- Job: carry every turn of a copper coil in an RF matching box and keep the turns apart.
- Coil: six turns of 10 mm tube at 42 mm mean radius and 23 mm pitch, with its axis level. It weighs about 0.43 kg, may reach 110 C, and has up to 7 kV peak end to end at 13.56 MHz.
- Datums: the coil's axis, and the front face of a copper plate behind the coil. The turns reach their highest points 18.25 mm in front of that face and every 23 mm from there.
- The plate has a 4.5 mm hole, 29 mm straight above the axis.
- Two insulating posts with M4 threads come from the left. Their end faces stand 6 mm left of the axis. They are 151 mm in front of the plate and 33 mm above the axis, and 204 mm and 17 mm.
- The posts are joined last and may be 0.7 mm out.
- The part must slip into the finished coil from its front end.
- Yearly number: 300.

The turns hang on a bar inside the coil, so each needs only an open notch. PEEK insulates at 7 kV and keeps its shape at 110 C. A sawn flat bar of 214 × 40 × 12 mm needs no mould, which suits 300 a year.

Six notches, 12 mm wide, sit at the turns' high points. A ball mill of that size cuts each one with its round floor. The extra 2 mm leaves room for the tube's slant, about 1 mm across the bar. They are 10.7 mm deep, since the curved tube drops 0.5 mm between the middle of the bar and its faces.

The bar goes in 12 mm low, clears the turns, and is then lifted into place.

An M4 thread in its rear end, 14 mm deep, takes the screw through the copper plate. It lies 18 mm below the top edge, leaving 5.3 mm under the first notch. At the posts the holes are 5.5 mm for M4 screws, which allows 0.75 mm of error each way.

CAD program (FreeCAD, mm):

```python
"""Coil comb.

x runs forward from the copper plate's front face, y to the right from the coil's axis,
z up from the comb's top edge, which lies 47 mm above that axis.
"""

import FreeCAD as App
import Part
from FreeCAD import Vector

WALL_Y = 415
CLEAR = {2: 2.4, 2.5: 2.9, 3: 3.4, 4: 4.5, 5: 5.5, 6: 6.6}
LOAD_CAP = (73, 140)
POST_L = 75
POST_TAP = 14
MOUNT_T = 3
CAP_Y = WALL_Y - POST_L - MOUNT_T
TUBE_D = 10
TUBE_WALL = 1
COIL_R = 42
COIL_TURNS = 6
COMB_L, COMB_T, COMB_H, COMB_SCREW_AT, NOTCH_W, NOTCH_DEPTH = 214, 12, 40, 18, 12, 10.7
COIL_Z, COIL_L = 327, LOAD_CAP[1] - 2 * TUBE_WALL
COIL_PITCH = COIL_L / COIL_TURNS
NOTCHES = [TUBE_WALL + COIL_PITCH * (k + 0.75) for k in range(COIL_TURNS)]

POST_SCREWS = [(133, 344), (186, 360)]  # y and z in the product
COMB_TOP = COIL_Z + COIL_R + TUBE_D / 2


def notch(x):
    """Round-bottomed slot across the comb, open at the top."""
    r = NOTCH_W / 2
    y, z = -COMB_T, r - NOTCH_DEPTH
    left, right = Vector(x - r, y, z), Vector(x + r, y, z)
    bottom = Part.Arc(left, Vector(x, y, -NOTCH_DEPTH), right).toShape()
    sides = Part.makePolygon([right, Vector(x + r, y, NOTCH_DEPTH), Vector(x - r, y, NOTCH_DEPTH), left])
    outline = Part.Wire([bottom] + sides.Edges)
    return Part.Face(outline).extrude(Vector(0, 2 * COMB_T, 0))


comb = Part.makeBox(COMB_L, COMB_T, COMB_H, Vector(0, -COMB_T / 2, -COMB_H))
cuts = [notch(x) for x in NOTCHES]
for y, z in POST_SCREWS:
    start = Vector(CAP_Y - y, -COMB_T, z - COMB_TOP)
    cuts.append(Part.makeCylinder(CLEAR[5] / 2, 2 * COMB_T, start, Vector(0, 1, 0)))
cuts.append(Part.makeCylinder(4 / 2, MOUNT_T + POST_TAP, Vector(-MOUNT_T, 0, -COMB_SCREW_AT), Vector(1, 0, 0)))

result = comb.cut(cuts).removeSplitter()
Part.show(result)
```
